A sprung pin locks each stage of a mast. The operator draws it back by a knob outside its housing, and this part joins the two.

- Pin and knob each have an M5 thread, at least 9 mm deep.
- With the latch home, the knob rests on the housing and the pin's back face is 29 mm from the knob. This distance sets how far the pin engages.
- Between them the part runs through a coil spring, 6.5 mm inside, and a 6.5 mm eye in the housing.
- Travel: 6 mm. The spring pulls with up to 28 N; a rough hand may pull with 150 N.
- The knob is also turned, and must not work loose from the part.
- Rain and dust, without upkeep.

The shop needs 192 a year.

The 29 mm between pin and knob has to come out right without any adjusting, so the stem has a shoulder at each end and both neighbours are screwed up tight against them. Threadlocker keeps them there when the knob is turned.

The body is 6 mm drawn bar, used with its skin as bought. It clears the spring and the eye by 0.25 mm a side and guides the knob straight. Each end has an M5 stud 8 mm long, short enough not to touch the bottom of its hole.

A 3.8 mm undercut, 2 mm long, lies behind each thread, so the shoulder seats fully. It is also the weakest section: 150 N / 11.3 mm² = 13 MPa, which is little. Stainless steel 303 cuts cleanly and needs no coating that would rub off in the eye. The bar is cut to 45 mm and worked in a lathe: each end is turned down to 5 mm, leaving 29 mm between the shoulders, then undercut and threaded.

The model, in CadQuery:

```python
"""Latch stem."""

import cadquery as cq

TUBE_STEP = 20
COLLAR_WALL = 8
LATCH_LENGTH = 20
HOUSING_LENGTH = 31
LATCH_TIP = -TUBE_STEP / 2 - COLLAR_WALL  # from the housing's shoulder
STEM_D, STEM_LENGTH, STEM_STUD = 6, HOUSING_LENGTH - LATCH_TIP - LATCH_LENGTH, 8
STEM_END = [(0, -STEM_STUD), (1.9, -STEM_STUD), (2.5, 0.6 - STEM_STUD), (2.5, -2), (1.9, -2), (1.9, 0), (STEM_D / 2, 0)]
STEM_PROFILE = STEM_END + [(r, STEM_LENGTH - z) for r, z in STEM_END[::-1]]


def turned(profile):
    """A profile of (radius, z) turned about z."""
    return cq.Workplane("XZ").polyline(profile).close().revolve(360, (0, 0), (0, 1))


def make_latch_stem():
    return turned(STEM_PROFILE)


result = make_latch_stem()
```
